The upper housing of a robot vacuum, which must bear a hand's 50 N. From the body's centre, x runs to the tail and y to the right; z is height above the floor, all in mm. It meets the chassis at z 9.5 on a rounded square of 256 × 228, drawn in ahead of x −53 to y ±105.4 and a nose at x −116.9, and at seven screw seats at z 19: (−103, ±52.3), (−14, ±92.3), (80.5, ±89), (33.3, 19). Flush at z 32 lie a lid 87 × 138 × 2 at x −12.5, a grille 26.6 × 58.4 × 0.5 at x −92.6 and a button 19.4 × 24.4 at x 56.2. Boards hang at (56.2, ±17.5), z 22.2, and (−92.6, ±29), z 19.3. Ahead of x −53 a bumper slides back 2.5, and its flange passes over this piece at z 29.4. Side inserts at x −37.5 measure 16 × 9 right, 15 × 13.5 left. The battery roof is at z 24.8; exhaust reaches the tail within y ±36. The chassis walls round the exhaust end at z 18, those of the bin bay at z 25.5. Two bin latches slide along y at x −21.5, between y ±65 and ±82, with their tops at z 25.4. The right insert's sensor board stands at y 102, up to z 19. Two bumper levers, at z 10.7 to 13.7, reach out through the front wall at y ±70. All screws are thread-forming, 2 mm. Yearly need: 30,000.

The shell is large, visible and full of openings, so it is one ABS injection moulding with 2 mm walls. The skirt leans 3.3° for release.

At the front the body steps inward to give the bumper its stroke. Its top there, at z 29, passes 0.4 mm under the bumper's flange. The same level continues as a channel round the raised panel.

Screw bosses are only 4 mm thick, and away from the grille the skin is thinned by 0.4 mm at their roots, so that they don't show as sink marks. The seats at z 19 keep them about 11 mm long. The two bosses at (−92.6, ±29) lack this relief, yet reach 1.9 mm past the grille's edge, where a sink mark may show. They need the same 0.4 mm before the mould is cut, which leaves 1.1 mm of skin under the grille.

Two ribs end at z 24.9, just 0.1 mm above the battery roof. A pressing hand closes that gap and the load goes into the chassis.

Twelve slots of 15 × 2.6 mm let the exhaust out, about 450 mm² in all. They face the tail, across the mould's opening direction, so one slide forms them.

The part in build123d (millimetres):

```python
"""Top shell."""

import math
from functools import cache
from build123d import *

RIGHT, LEFT = SIDES = (1, -1)
DRAFT, PIN_DRAFT = 0.6, 0.7
SHUT_DRAFT = 3  # of the edges along which a mould's halves shut on each other
WALL, THIN = 2, 1.5  # outer and inner walls
WALL_R, THIN_R, ROOT_R = WALL / 2, THIN / 2, 0.5  # inside corners of these walls, and roots of ribs and bosses
CUT = Mode.SUBTRACT
HALF_LENGTH, HALF_WIDTH, BOW_R, CORNER_R = 128, 114, 500, 48
SEAM = 9.5
CHANNEL = 29
RIM = 30.8
TOP = 32
CEILING = TOP - WALL
SKIRT_LEAN = 3.3
EDGE_R = 1.2
RIM_INSET, PANEL_INSET, PANEL_SLOPE = 9.6, 14.8, 50
SHOULDER_X, SHOULDER_SLANT = -53.3, 15  # where the full width ends, behind the bumper
PROW_INSET = 8.6  # the narrower front of the body, inside the bumper
SMALL_PILOT = 1.6
SHELL_SCREWS = [(x, s * y) for x, y in ((-103, 52.3), (-14, 92.3), (80.5, 89)) for s in SIDES] + [(33.3, 19)]
SHELL_SEAT = 17
SLIM_BOSS, RELIEF = 4, 0.4  # bosses behind the glossy faces, and how far the skin is thinned at their root against sink
STROKE = 2.5
LEVER_X, LEVER_Y, LEVER_Z, LEVER_THICK = -96.5, 30, 12.2, 3  # the levers reach outward, to the corners
LEVER_ARM = 40
LEVER_NOSE = 17.5
LID_X, LID_LENGTH, LID_WIDTH, LID_R, LID_GAP = -12.5, 87, 138, 14, 0.3
DISH_R, DISH_DEPTH, DISH_INSET = 13, 5.2, 3.5
BAY_INSET = 2.5
BAY_TOP = 25.5
LATCH_X = -21.5
LATCH_BACK = 70.4
LATCH_RAIL = 3.6
LATCH_SPRING = dict(wire=0.4, outer=4.4, active_coils=10, free_length=18, fitted_length=11.4)
SCROLL_TOP = 16.5
DUCT_END = 114
PLENUM_HALF = 38
COVER_TOP = SCROLL_TOP + THIN
VENT_COLUMNS, VENT_PITCH, VENT_SIZE, VENT_ROWS = 4, 18, (15, 2.6), (14, 19.2, 24.4)
BATTERY_ROOF = 23.3
BOARD = 1.6
SENSOR_BOARD = (26, 10)
PORT_X, WALL_WINDOW, WALL_BOARD_Y = -37.5, (16, 9), 103
JACK_FACE = (15, 13.5)
PORT_DEPTH, PORT_FLANGE = 3, (1.5, 1.2)  # skirt inserts: depth of the face; reach and thickness of the flange
GRILLE_X, GRILLE, GRILLE_R, GRILLE_THICK = -92.6, (26.6, 58.4), 4.5, 0.5
GRILLE_OPENING = (20, 50.6)
SONAR_FOOT = 19.3
SONAR_SCREW_Y = 29
BUTTON_X, BUTTON, BUTTON_R = 56.2, (19.4, 24.4), 4.5
BUTTON_SCREW_Y = 17.5
BUTTON_BOARD_TOP = 22.2
CENTRE = [(0, 0)]


def tan(degrees):
    return math.tan(math.radians(degrees))


def polar(r, degrees, x=0, y=0):
    return x + r * math.cos(math.radians(degrees)), y + r * math.sin(math.radians(degrees))


def rect(x0, x1, y0, y1, r=0):
    with BuildSketch() as s:
        with Locations(((x0 + x1) / 2, (y0 + y1) / 2)):
            Rectangle(abs(x1 - x0), abs(y1 - y0))
        if r:
            fillet(s.vertices(), r)
    return s.sketch


def pad(x, y, length, width, r=0):
    return rect(x - length / 2, x + length / 2, y - width / 2, y + width / 2, r)


def discs(points, d):
    with BuildSketch() as s:
        with Locations(*[p[:2] for p in points]):
            Circle(d / 2)
    return s.sketch


def slot(a, b, width):
    with BuildSketch() as s:
        with Locations(((a[0] + b[0]) / 2, (a[1] + b[1]) / 2)):
            SlotCenterToCenter(math.dist(a, b), width, rotation=math.degrees(math.atan2(b[1] - a[1], b[0] - a[0])))
    return s.sketch


def poly(points, r=0):
    with BuildSketch() as s:
        Polygon(*points, align=None)
        if r:
            fillet(s.vertices(), r)
    return s.sketch


def union(sketches):
    return Sketch() + list(sketches)


def symmetric(points):
    """A half outline and its image across the centre line."""
    return points + [(x, -y) for x, y in reversed(points)]


def drafted(sketch, z0, z1, draft=DRAFT):
    """The solids of a sketch that is true at z0 and narrows by the draft on its way to z1."""
    solids = [Solid.extrude(Pos(0, 0, z0) * face, (0, 0, z1 - z0)) for face in sketch.faces()]
    if draft:
        neutral = Plane((0, 0, z0), z_dir=(0, 0, z1 - z0))
        solids = [s.draft([f for f in s.faces() if abs(f.normal_at().Z) < 0.5], neutral, draft) for s in solids]
    return Part(solids)


def pull(sketch, z0, z1, draft=DRAFT, mode=Mode.ADD):
    """Drafted extrusion."""
    add(drafted(sketch, z0, z1, draft), mode=mode)


def block(sketch, z0, z1, mode=Mode.ADD):
    """Straight extrusion."""
    extrude(Pos(0, 0, z0) * sketch, amount=z1 - z0, dir=(0, 0, 1), mode=mode)


def along_x(sketch, x0, x1, mode=Mode.ADD):
    """Extrudes a sketch drawn in (y, z)."""
    extrude(Plane.YZ.offset(x0) * sketch, amount=x1 - x0, dir=(1, 0, 0), mode=mode)


def along_y(sketch, y0, y1, mode=Mode.ADD):
    """Extrudes a sketch drawn in (x, z)."""
    extrude(Plane.XZ.offset(-y0) * sketch, amount=y1 - y0, dir=(0, 1, 0), mode=mode)


def turned(profile, axes=CENTRE, mode=Mode.ADD):
    """Revolves a profile of (r, z) about each upright axis."""
    solid = Solid.revolve((Plane.XZ * poly(profile)).face(), 360, Axis.Z)
    add([Pos(x, y) * solid for x, y in axes], mode=mode)


def level(part, z):
    """The edges of a piece that lie at this height."""
    return part.edges().filter_by(lambda e: all(abs(e.position_at(t).Z - z) < 1e-4 for t in (0, 0.5, 1)))


def inside_corners(part, z):
    return level(part, z).filter_by(Edge.is_interior)


def room(sketch, z0, z1, draft=DRAFT, r=THIN_R):
    """The solids of a drafted pocket whose floor, at z1, meets its walls in a radius."""
    return Part([s.fillet(r, level(s, z1)) for s in drafted(sketch, z0, z1, draft).solids()])


def rooted(features, z, r=ROOT_R):
    """Walls, ribs or bosses with a radius where they stand on the face at z."""
    floor = drafted(plan(-10), z, z + math.copysign(WALL, z - features.center().Z), 0)
    with BuildPart() as p:
        add([floor, features])
        fillet(inside_corners(p, z), r)
        add(floor, mode=CUT)
    return p.part


def pilots(points, d, mouth, bottom):
    """Pilot holes for thread-forming screws, with their lead-in."""
    lead, r = math.copysign(0.3, bottom - mouth), d / 2 + 0.04
    turned([(0, mouth), (r + 0.3, mouth), (r, mouth + lead), (r - abs(bottom - mouth) * tan(PIN_DRAFT), bottom), (0, bottom)], [p[:2] for p in points], CUT)


def bosses(points, d, pilot, foot, top, bottom, draft=1):
    pull(discs(points, d), top, foot, -draft)
    pilots(points, pilot, top, bottom)


@cache
def plan(inset=0, shift=0):
    """The rounded square: bowed nose and tail, straight sides; shift moves it toward the tail."""
    cy, r = HALF_WIDTH - CORNER_R, CORNER_R - inset
    turn = math.degrees(math.asin(cy / (BOW_R - CORNER_R)))
    cx = polar(BOW_R - CORNER_R, turn, HALF_LENGTH - BOW_R)[0]
    (ax, ay), (bx, by) = polar(r, turn, cx, cy), polar(r, 45, cx, cy)
    with BuildSketch() as s:
        with BuildLine():
            for i in SIDES:
                ThreePointArc((i * ax, ay), (i * (HALF_LENGTH - inset), 0), (i * ax, -ay))
                Line((-cx, i * (cy + r)), (cx, i * (cy + r)))
                for j in SIDES:
                    ThreePointArc((i * ax, j * ay), (i * bx, j * by), (i * cx, j * (cy + r)))
        make_face()
    return Pos(shift, 0) * s.sketch


def beyond(x, way):
    """All that lies behind (1) or ahead of (-1) the slanted ends that meet the sides at x."""
    slant = tan(SHOULDER_SLANT)
    return poly(symmetric([(x - 20 * slant, HALF_WIDTH - 20), (x + 10 * slant, HALF_WIDTH + 10), (way * 150, HALF_WIDTH + 10)]))


def prow(inset=0):
    return plan(PROW_INSET + inset, STROKE) & rect(-150, SHOULDER_X + 10, -150, 150)


def lid(inset=0):
    return pad(LID_X, 0, LID_LENGTH - 2 * inset, LID_WIDTH - 2 * inset, LID_R - inset)


def button(inset=0):
    return pad(0, 0, BUTTON[0] - 2 * inset, BUTTON[1] - 2 * inset, BUTTON_R - inset)


def plenum_wall():
    return rect(DUCT_END - THIN, 140, -PLENUM_HALF, PLENUM_HALF, 3) - rect(DUCT_END, 141, THIN - PLENUM_HALF, PLENUM_HALF - THIN, 3 - THIN)


def lever_gaps():
    return union(pad(LEVER_X - LEVER_NOSE + 4, s * (LEVER_TIP_Y + 0.5), 12, 8) for s in SIDES)


LEVER_TOP = LEVER_Z + LEVER_THICK / 2
LEVER_TIP_Y = LEVER_Y + LEVER_ARM
BUTTON_SCREWS, SONAR_SCREWS = [(BUTTON_X, s * BUTTON_SCREW_Y) for s in SIDES], [(GRILLE_X, s * SONAR_SCREW_Y) for s in SIDES]
LATCH_END = LATCH_BACK + LATCH_SPRING["fitted_length"]
BAY_SIDE = LID_WIDTH / 2 - BAY_INSET + THIN
PORT_Y = HALF_WIDTH - PORT_DEPTH - PORT_FLANGE[1]
WALL_BOARD_Z = SEAM + WALL_WINDOW[1] / 2


def dish_balls(grow=0):
    r = (DISH_R ** 2 + DISH_DEPTH ** 2) / (2 * DISH_DEPTH)
    return [Pos(LID_X + s * (LID_LENGTH / 2 - DISH_INSET), 0, TOP - DISH_DEPTH + r) * Rot(0, 90, 0) * Rot(0, 0, 180) * Solid.make_sphere(r + grow) for s in SIDES]


def shell_nose():
    """The narrower front, its top edge rounded so that the bumper's flange rides over it."""
    with BuildPart() as p:
        pull(prow(), SEAM, CHANNEL, 1)
        fillet(level(p, CHANNEL), 0.5)
    return p.part


@cache
def shell_skin():
    """Skirt, rim, channel and raised panel, solid."""
    with BuildPart() as p:
        pull(plan(), SEAM, RIM, SKIRT_LEAN)
        pull(beyond(SHOULDER_X, 1), SEAM, RIM, 1, Mode.INTERSECT)
        shoulders = p.edges().filter_by(lambda e: e.center().X < SHOULDER_X + 1 and abs(e.center().Y) > HALF_WIDTH - 2 and e.length > 15)
        fillet(level(p, RIM).filter_by(lambda e: abs(e.center().Y) > HALF_WIDTH - 15 or e.center().X > 0) + shoulders, EDGE_R)
        pull(plan(RIM_INSET), CHANNEL, TOP, -30, CUT)
        add(shell_nose())
        rim = plan(RIM_INSET - 2).face()
        fillet(level(p, RIM).filter_by(lambda e: rim.is_inside(e.position_at(0.5) - Vector(0, 0, RIM))), 0.8)
        pull(plan(PANEL_INSET), CHANNEL, TOP, PANEL_SLOPE)
        fillet(level(p, TOP), 3)
        fillet(level(p, CHANNEL).filter_by(lambda e: plan(PANEL_INSET - 0.5).face().is_inside(e.position_at(0.5) - Vector(0, 0, CHANNEL))), 1.5)
    return p.part


@cache
def shell_room():
    under = CHANNEL - WALL
    with BuildPart() as p:
        pull(plan(WALL), SEAM, RIM - WALL, SKIRT_LEAN)
        pull(beyond(SHOULDER_X + WALL, 1), SEAM, RIM, 1, Mode.INTERSECT)
        shoulders = p.edges().filter_by(lambda e: e.center().X < SHOULDER_X + WALL + 1 and abs(e.center().Y) > HALF_WIDTH - WALL - 2 and e.length > 15)
        fillet(level(p, RIM - WALL).filter_by(lambda e: abs(e.center().Y) > HALF_WIDTH - 15 or e.center().X > 0) + shoulders, ROOT_R)  # no more, or the rim would sink
        pull(plan(RIM_INSET - 1), under, RIM, -30, CUT)
        add(room(prow(WALL), SEAM, under, 1, ROOT_R))
        add(room(plan(PANEL_INSET + 0.9), under, CEILING, PANEL_SLOPE, WALL_R))
        r = SLIM_BOSS / 2
        turned([(0, under + 1), (r + 1.4, under + 1), (r + 1.2, CEILING - 0.1), (r + 0.5, CEILING + RELIEF), (0, CEILING + RELIEF)], SHELL_SCREWS + BUTTON_SCREWS)
    return p.part


@cache
def shell_recesses():
    """What is sunk into the top: lid seat and bin opening with its lead-in, finger dishes, grille seat, button opening."""
    with BuildPart() as p:
        block(lid(-LID_GAP), CEILING, TOP + 1)
        pull(lid(BAY_INSET), BAY_TOP + 0.2, CEILING, -DRAFT)
        pull(lid(BAY_INSET - 0.9), CEILING, CEILING - 1.8, 30)
        add(dish_balls())
        block(pad(GRILLE_X, 0, GRILLE[0] + 0.2, GRILLE[1] + 0.2, GRILLE_R + 0.1), TOP - GRILLE_THICK, TOP + 1)
        block(pad(GRILLE_X, 0, *GRILLE_OPENING, 2), CEILING, TOP)
        block(Pos(BUTTON_X, 0) * button(-0.2), CEILING, TOP + 1)
    return p.part


def port_face(width, height, r):
    """A notch or insert in the skirt, square below and rounded above, in (x, z)."""
    return rect(-width / 2, width / 2, -2 * r, height, r) & rect(-width, width, 0, 2 * height)


def shell_notches():
    with BuildPart() as p:
        along_y(Pos(PORT_X, SEAM) * port_face(WALL_WINDOW[0] + 0.2, WALL_WINDOW[1] + 0.1, 3) + flare(WALL_WINDOW[0], WALL_WINDOW[1] - 3), PORT_Y, HALF_WIDTH + 1)
        along_y(Pos(PORT_X, SEAM) * port_face(JACK_FACE[0] + 0.2, JACK_FACE[1] + 0.1, 0.5) + flare(JACK_FACE[0], JACK_FACE[1] - 0.5), -HALF_WIDTH - 1, -PORT_Y)
        pull(lever_gaps(), SEAM, LEVER_TOP + 0.5, SHUT_DRAFT)
    return p.part


def flare(width, height):
    """The draft of a notch's sides."""
    top, foot = width / 2 + 0.1, width / 2 + 0.1 + (height + 0.1) * tan(DRAFT)
    return poly([(PORT_X - foot, SEAM), (PORT_X + foot, SEAM), (PORT_X + top, SEAM + height + 0.1), (PORT_X - top, SEAM + height + 0.1)])


def shell_fittings():
    """Collar of the bay, bosses and ribs under the top"""
    root = CEILING + 0.5
    with BuildPart() as p:
        add(dish_balls(WALL))
        block(lid(-DISH_R), 0, BAY_TOP + 0.2, CUT)
        block(lid(-WALL - LID_GAP), CEILING - WALL, root)
        block(lid(BAY_INSET - THIN), BAY_TOP + 0.2, root - 2)
        ribs = union(rect(LATCH_X + k * LATCH_RAIL - 0.55, LATCH_X + k * LATCH_RAIL + 0.55, s * (BAY_SIDE - 0.5), s * LATCH_END) for s in SIDES for k in SIDES)
        pull(ribs, BAY_TOP + 0.1, root, -0.5)  # they guide the latches from above
        for points, tip in ((SHELL_SCREWS, SHELL_SEAT + WALL), (BUTTON_SCREWS, BUTTON_BOARD_TOP), (SONAR_SCREWS, SONAR_FOOT)):
            bosses(points, SLIM_BOSS, SMALL_PILOT, root, tip, root, 0.5)
        plenum = drafted(plenum_wall() & plan(1.8), COVER_TOP + 0.05, root, -DRAFT)
        channel = drafted(plan(RIM_INSET) - plan(PANEL_INSET + 0.4), COVER_TOP, root, 0)
        add([plenum, rooted(plenum, CHANNEL - WALL, THIN_R) & channel])
        pull(pad(PORT_X, WALL_BOARD_Y - BOARD / 2, 1.2, 5), WALL_BOARD_Z + SENSOR_BOARD[1] / 2 + 0.1, root, -DRAFT)
        pull(pad(DUCT_END - THIN / 2, 8 - PLENUM_HALF, 4, 6), COVER_TOP, BATTERY_ROOF, DRAFT, CUT)  # lets the buzzer's sound out, and cooling air in
        block(union(rect(-104, -76, y - 0.6, y + 0.6) for y in (-40, 40)), CEILING - 2, root)
        # ribs that carry a hand's weight to the battery bay
        pull(union(rect(70, DUCT_END - 1, y - 0.55, y + 0.55) for y in (25, 55)), BATTERY_ROOF + THIN + 0.1, root, -DRAFT)
        add(Pos(0, 0, -0.8) * shell_skin(), mode=Mode.INTERSECT)
    return p.part


def vents():
    return union(slot((y - (VENT_SIZE[0] - VENT_SIZE[1]) / 2, z), (y + (VENT_SIZE[0] - VENT_SIZE[1]) / 2, z), VENT_SIZE[1])
                 for y in [(k - (VENT_COLUMNS - 1) / 2) * VENT_PITCH for k in range(VENT_COLUMNS)] for z in VENT_ROWS)


with BuildPart() as p:
    add(shell_skin())
    add(shell_room(), mode=CUT)
    add(shell_fittings())
    add(shell_recesses(), mode=CUT)
    add(shell_notches(), mode=CUT)
    along_x(vents(), HALF_LENGTH - 8, HALF_LENGTH + 1, CUT)

result = p.part
```
